- The turning hand grip of a winch handle, on a fixed 14.03 mm upright shaft.
- Datum: the grip's underside, z = 0. The arm's face lies 0.6 mm below.
- Lower bearing: twelve 4.76 mm balls on an 18.8 mm pitch circle, centres at z 1.3. They carry side load and thrust.
- Upper bearing: the same, centres at z 92.8. A ring 24.9 mm across and 6 mm high shuts it in from above, its top flush at z 101.3.
- A loose washer, 29.6 mm across, lies on the top face and passes on 250 N of palm thrust.
- Side load: 350 N at mid-height, from any side.
- A gloved hand needs 90 mm of length and at most 40 mm of thickness.
- Wet, salty, sunny and frosty. 8,000 a year.

The grip is moulded in glass-filled PBT, which is stiff and hardly swells in water, so the ball seats keep their size.

Outside, a barrel about 32 mm thick fills the hand, and a flared foot of 35 mm keeps the hand off the arm. Inside, the palm's thrust has to reach the lower balls, so a shelf carries the race over their tops. The shelf's 15 mm hole clears the shaft. The lower mouth is chamfered to slip over the balls.

The upper row is loaded from above, so its race is open at the top, under a 24.8 mm counterbore that grips the closing ring by 0.1 mm.

Between the rows the bore is about 20 to 22 mm wide, to keep the wall down. It widens upward with 0.6° of draft. A core from each end forms the bore, and the two meet at the shelf, so no parting line crosses a ball seat.

The part in FreeCAD (millimetres):

```python
"""Grip."""

import math
import FreeCAD as App
import Part
from FreeCAD import Vector


def tan(degrees):
    return math.tan(math.radians(degrees))


def polar(r, degrees):
    return r * math.cos(math.radians(degrees)), r * math.sin(math.radians(degrees))


def arc(points):
    return Part.Arc(*[Vector(x, 0, z) for x, z in points]).toShape()


def lines(points):
    return Part.makePolygon([Vector(x, 0, z) for x, z in points])


def revolve(edges):
    return Part.Face(Part.Wire(edges)).revolve(Vector(0, 0, 0), Vector(0, 0, 1), 360)


run_gap = 0.6
core_draft = 0.6
grip_l = 101.3
grip_foot = [(14.5, 0), (17.3, 3.6), (16, 6.4)]
grip_barrel = [(13, 15), (16.2, 62), (15, grip_l)]
ball_d = 4.76
track_r = 9.4
track_depth = 0.5
race_r, race_wrap, race_cone, race_mouth, lip_r = 2.5, 30, 30, 0.5, 11
shelf_r, shelf_t, shelf_slope = 7.5, 1.6, 15
race_z = ball_d - race_r - track_depth - run_gap  # centre of the thrust race, above the grip's underside
shelf_z = race_z + polar(race_r, race_wrap)[0]
bushing_d = 24.8
bushing_l = 6
corner_r = 0.5


def ball_bore(high, length):
    """A drafted bore. A shelf carries the lower race over the top of its balls, for the palm's thrust; the race at high runs out in a cone."""
    outer, low_lip = track_r + race_r, lip_r - high * tan(core_draft)
    shelf_root = (low_lip, shelf_z + shelf_t + (low_lip - shelf_r) * tan(shelf_slope))

    def on_race(z, degrees):
        x, y = polar(race_r, degrees)
        return track_r + x, z + y

    cone = on_race(high, -race_cone)
    race_end = on_race(race_z, 90 + race_wrap)
    bore = revolve([
        lines([
            (outer, high),
            (outer, length),
            (0, length),
            (0, 0),
            (outer + race_mouth, 0),
            (outer, race_mouth),
            (outer, race_z),
        ]),
        arc([(outer, race_z), on_race(race_z, (90 + race_wrap) / 2), race_end]),
        lines([
            race_end,
            (shelf_r, shelf_z),
            (shelf_r, shelf_z + shelf_t),
            shelf_root,
            (lip_r, cone[1] - (cone[0] - lip_r) / tan(race_cone)),
            cone,
        ]),
        arc([cone, on_race(high, -race_cone / 2), (outer, high)]),
    ])
    root_centre = Vector(0, 0, shelf_root[1])
    root_edge = min(bore.Edges, key=lambda e: e.CenterOfMass.distanceToPoint(root_centre))
    return bore.makeFillet(corner_r, [root_edge])


bore = ball_bore(grip_l - bushing_l - race_r, grip_l)
foot = arc(grip_foot)
barrel = arc(grip_barrel)
waist = Part.BSplineCurve()
waist.interpolate(
    Points=[Vector(x, 0, z) for x, z in (grip_foot[-1], grip_barrel[0])],
    InitialTangent=foot.tangentAt(foot.LastParameter),
    FinalTangent=barrel.tangentAt(barrel.FirstParameter),
)
grip = revolve([
    foot,
    waist.toShape(),
    barrel,
    lines([grip_barrel[-1], (0, grip_l), (0, 0), grip_foot[0]]),
])
bushing = Part.makeCylinder(bushing_d / 2, bushing_l, Vector(0, 0, grip_l - bushing_l))
grip = grip.cut(bore).cut(bushing)

result = grip
Part.show(result)
```
